- Ties the two parallel bars of a gripper finger together, so that they swing as one. The bars can't share a through pin at their pivot, because a nut slides between them there.
- Datum: the finger's middle plane. The bars' inner faces are 7.94 mm to each side, and their outer faces 15.88 mm.
- Each bar is stainless steel, with an 8.0 mm hole for this part.
- The gripper's cheeks stand 16.18 mm from the middle plane, and the bars swing past them.
- When the jaws are shut, the other finger's like part lies 28 mm away, axis to axis.
- It must stay put without threads or clips that could shake loose. Wet and dirty.
- Two in each gripper, 60 a year.

A pressed joint needs no loose hardware, so this is a turned pin with a thick middle and a peg at each end.

The middle is 14 mm across and 15.88 mm long. Its shoulders set the bars' spacing and keep them square. With the jaws shut, 14 mm remains between the two fingers' spacers.

The pegs are 8.04 mm in holes of 8.0 mm. Stainless pressed into stainless tends to seize halfway, so I use phosphor bronze, which slides in cleanly and doesn't rust. A chamfer of 0.4 mm starts each peg in its hole.

Each peg ends 0.5 mm below the bar's outer face. That leaves 0.8 mm to the cheek, so a peg can't scrape even if the bar sits hard over. Both ends are alike, and the part comes off the lathe from plain bar.

CAD program (build123d, mm):

```python
"""Strap spacer."""

import functools
import math
from build123d import *

T8 = 7.94
LINK_HALF = 2 * T8
FORK_HALF = T8
STRAP_TIE_D = 8


def outline(*corners):
    """A closed sketch through corners (u, v) or (u, v, radius)."""
    runs = []
    for before, corner, after in zip(corners[-1:] + corners[:-1], corners, corners[1:] + corners[:1]):
        p, radius = Vector(*corner[:2]), corner[2] if len(corner) > 2 else 0
        a, b = (Vector(*before[:2]) - p).normalized(), (Vector(*after[:2]) - p).normalized()
        half = math.radians(a.get_angle(b)) / 2
        runs.append([p + a * (radius / math.tan(half)), p + (a + b).normalized() * (radius / math.sin(half) - radius), p + b * (radius / math.tan(half))] if radius else [p])
    with BuildSketch(mode=Mode.PRIVATE) as sketch:
        with BuildLine():
            for run, following in zip(runs, runs[1:] + runs[:1]):
                if len(run) == 3:
                    ThreePointArc(*run)
                if (following[0] - run[-1]).length > 1e-6:
                    Line(run[-1], following[0])
        make_face()
    return sketch.sketch


def half_section(*rows):
    """A sketch through rows (diameter, z) or (diameter, z, chamfer), to be revolved about z."""
    points = []
    for before, row, after in zip(rows[-1:] + rows[:-1], rows, rows[1:] + rows[:1]):
        p = Vector(row[0] / 2, row[1])
        points += [p + (Vector(n[0] / 2, n[1]) - p).normalized() * row[2] for n in (before, after)] if len(row) > 2 else [p]
    return Plane.XZ * outline(*[(p.X, p.Y) for p in points])


def turned(*rows, at=Location(), mode=Mode.ADD):
    """Revolves a half section about the z axis of a frame."""
    revolve(at * half_section(*rows), Axis(at), mode=mode)


@functools.cache
def make_strap_spacer():
    """Pressed into both straps of a finger. Each strap has a short pin of its own in its cheek, so that the nut passes between them."""
    end, peg = LINK_HALF - 0.5, STRAP_TIE_D + 0.04
    with BuildPart() as spacer:
        turned((0, -end), (peg, -end, 0.4), (peg, -FORK_HALF), (14, -FORK_HALF), (14, FORK_HALF), (peg, FORK_HALF), (peg, end, 0.4), (0, end))
    return spacer.part


result = make_strap_spacer()
```
